- A pipe clamp has two halves of glass-filled nylon, drawn together by two M8 bolts against a steel bracket. Nylon creeps under a bolt's full load. This part, one round each bolt, takes that load and limits how far the halves are squeezed.
- Datum: the bracket's face.
- The uncompressed halves reach 131.5 mm from the datum, where a washer of 8.4 mm bore and 16 mm outside lies under the nut.
- Squeeze wanted: 0.3 to 0.7 mm.
- Holes through the halves: 12.2 mm at their narrowest. The bracket's hole is 9 mm.
- Bolt load: 5 kN, from about 8 N·m.
- The clamp has no insulation, sits on a cold pipe and is often wet.
- 2,400 a year.

The nut must first squeeze the nylon, then stop against metal. A tube 131 mm long does this: the halves close by 0.5 mm, the middle of the allowed range, and the bolt's tension then runs through the tube.

The outside is 12 mm, which leaves 0.2 mm in the holes. The bore is 9 mm, so an M8 bolt passes freely and the whole end face bears on the bracket round its 9 mm hole. The section is 0.785 × (12² − 9²) = 49.5 mm², and 5 kN gives 101 MPa. That is about half the yield strength of 304 stainless. A bolt tightened twice as hard would use up the margin, so the torque has to be controlled.

Stainless is used because the tube stands in condensate where nobody can see it rust. It is sawn from stock tube. The length matters to about 0.2 mm and the ends must be square.

CAD program (CadQuery, mm):

```python
"""Clamp spacer."""

import cadquery as cq

DEPTH = 750
FRAME_T = 1.5
LONG_R = 3  # inside radius of the bend in the cabinet post that carries the bracket
POST_D = 60
INNER_Y = DEPTH / 2 - POST_D
BRACKET_Y = INNER_Y + FRAME_T + LONG_R
RISER_Y = 238
CLAMP_CAP = 50
CLAMP_SADDLE = BRACKET_Y - RISER_Y
CLAMP_BOLT_HOLE = 9
SPACER, SPACER_L = 12, CLAMP_SADDLE + CLAMP_CAP - 0.5  # the nut draws the halves 0.5 closer, then bears on this steel tube

result = (
    cq.Workplane("XY")
    .circle(SPACER / 2)
    .circle(CLAMP_BOLT_HOLE / 2)
    .extrude(SPACER_L)
)
```
